- Job: joins two vacuum pipes and carries the seat and actuator of a shut-off valve.
- Pipes: two coaxial ISO 2861 KF16 ports, 16 mm bore, faces 80 mm apart.
- Actuator axis: crosses the port axis 15.5 mm from mid-length, towards port A, and leans 50° over port B. The mounting plane is square to it, 43.5 mm from the crossing.
- Depths below that plane:
  - 40 mm square actuator on top, spigot 36.4 mm across;
  - clamped disc, 36.4 mm across, underside at 3 mm;
  - below it a 29.8 mm collar, 1.2 mm high, with a 1.5 mm cord O-ring;
  - 25 mm closing plate, landing at 37.5 mm and lifting 5.2 mm, its O-ring on a 19 mm circle.
- Four M3 screws on a 32 mm square reach 7 mm deep.
- Loads: vacuum to 5 bar absolute; 200 N on the seat.
- Mass up to 0.25 kg; 150 °C bake; 1,500 a year.

The body must be tight, light and open to ordinary tools. I mill it from 6061-T6 bar: wrought metal has no casting pores, and steel would weigh nearly three times as much.

The block is what a bar along the ports and a bar along the actuator have in common, 40 mm wide. The flanges are turned, with 20 mm necks that leave 2 mm of wall round the bore and room for the clamps.

Everything for the actuator lies on one axis, so seat and seal step are turned in one chucking. The recess is 36.5 mm wide and 3 mm deep. Its ledge stops the disc metal to metal. The step below is 1.15 mm deep, which squeezes the 1.5 mm cord by 23%.

The chamber is 30 mm wide, leaving 2.5 mm round the plate for gas. Its flat floor, round a 16 mm throat, is the seat. The M3 threads are 8.5 mm deep in blind holes outside the vacuum.

The model, in CadQuery:

```python
"""Body.

The origin lies on the port axis at mid-length, with port A towards +Y. The deck is the mounting plane; depths below it are negative z in DECK_PLANE, whose z runs along the stem.
The stem's axis is the actuator's, LEAN degrees from the port axis. The bonnet seal is the O-ring round the disc's collar.
"""

from math import cos, radians, sin, tan
import cadquery as cq

FACE_TO_FACE, BORE = 80, 16
KF_D, KF_RIM, KF_TAPER = 30, 3, 15
KF_RECESS_D, KF_RECESS = 17.2, 2.5
NECK_D, NECK_L, NECK_R = 20, 12, 1
KF_FOOT = KF_RIM + (KF_D - NECK_D) / 2 * tan(radians(KF_TAPER))
WIDTH, CORNER_R, EDGE = 40, 3, 0.3
BASE, LEAN, CROSSING, DECK = 15.5, 50, 15.5, 43.5
BLOCK_L = FACE_TO_FACE - 2 * NECK_L
CHAMBER_D, CHAMBER_DEPTH, THROAT_DEPTH = 30, 37.5, 45
SEAT_PORT_DEPTH, CHAMBER_PORT_DEPTH, DRILL_POINT = 27, 39.5, 140
RECESS_D = 36.5
BONNET_GROOVE_D = 34
BONNET_GROOVE = 1.15
M3 = 3
M3_CORE = 2.5
BOLT_SQUARE = 32
BOLT_TAP = 8.5
BOLT_DRILL = 10.5
SPIGOT_H = 2
FLANGE_T = 1
SEAT_Z = -CHAMBER_DEPTH
RECESS_DEPTH = SPIGOT_H + FLANGE_T
STEM_WAY = cq.Vector(-sin(radians(LEAN)), -cos(radians(LEAN)), 0)
DECK_PLANE = cq.Plane(
    origin=cq.Vector(0, CROSSING, 0) + STEM_WAY * DECK,
    xDir=cq.Vector(0, 0, 1).cross(STEM_WAY),
    normal=STEM_WAY,
)
BOLTS = [(x, y) for x in (-BOLT_SQUARE / 2, BOLT_SQUARE / 2) for y in (-BOLT_SQUARE / 2, BOLT_SQUARE / 2)]


def turned(*points):
    """A solid of revolution about Z, from (diameter, z) corners."""
    return (
        cq.Workplane("XZ")
        .polyline([(d / 2, z) for d, z in points])
        .close()
        .revolve(360, (0, 0, 0), (0, 1, 0))
    )


def drilled(d, depth):
    """The room that a drill leaves under z = 0."""
    return turned((0, 0), (0, -depth - d / 2 / tan(radians(DRILL_POINT / 2))), (d, -depth), (d, 0))


def chamber_outline():
    """From the deck down to the seat."""
    step = -RECESS_DEPTH - BONNET_GROOVE
    return [(RECESS_D + 2 * EDGE, 0), (RECESS_D, -EDGE), (RECESS_D, -RECESS_DEPTH), (BONNET_GROOVE_D, -RECESS_DEPTH),
            (BONNET_GROOVE_D, step), (CHAMBER_D, step), (CHAMBER_D, SEAT_Z)]


size = FACE_TO_FACE

# Gabled block: what a bar along the ports and a bar along the stem have in common
body = (
    cq.Workplane("XY")
    .box(size, BLOCK_L, WIDTH)
    .edges("|Y")
    .fillet(CORNER_R)
    .translate((BASE - size / 2, 0, 0))
)
stem_bar = (
    cq.Workplane("XY")
    .box(size, WIDTH, size)
    .edges("|Z")
    .fillet(CORNER_R)
    .translate(((size - WIDTH) / 2, 0, -size / 2))
)
body = body.intersect(cq.Workplane(obj=stem_bar.val().moved(DECK_PLANE.location)))

# KF16 flanges: one port ends under the seat, the other in the chamber
flange = turned((0, 0), (0, -NECK_L), (NECK_D, -NECK_L), (NECK_D, -KF_FOOT), (KF_D, -KF_RIM), (KF_D, 0))
recess = cq.Workplane("XY").circle(KF_RECESS_D / 2).extrude(-KF_RECESS)
for side, depth in ((1, SEAT_PORT_DEPTH), (-1, CHAMBER_PORT_DEPTH)):
    end = cq.Plane(origin=(0, side * FACE_TO_FACE / 2, 0), xDir=(1, 0, 0), normal=(0, side, 0)).location
    port = drilled(BORE, depth).union(recess)
    body = body.union(cq.Workplane(obj=flange.val().moved(end)))
    body = body.cut(cq.Workplane(obj=port.val().moved(end)))
body = (
    body.edges("%CIRCLE")
    .filter(lambda e: abs(e.radius() - NECK_D / 2) < 0.01 and abs(abs(e.Center().y) - BLOCK_L / 2) < 0.01)
    .fillet(NECK_R)
)

# Recess with its lead-in, step for the bonnet seal, chamber with its flat seat, and throat
chamber = turned((0, 0), (0, SEAT_Z), *reversed(chamber_outline())).union(drilled(BORE, THROAT_DEPTH))
bolt_hole = drilled(M3_CORE, BOLT_DRILL).union(cq.Workplane("XY").circle(M3 / 2).extrude(-BOLT_TAP))
for x, y in BOLTS:
    chamber = chamber.union(bolt_hole.translate((x, y, 0)))
body = body.cut(cq.Workplane(obj=chamber.val().moved(DECK_PLANE.location)))

result = body
```
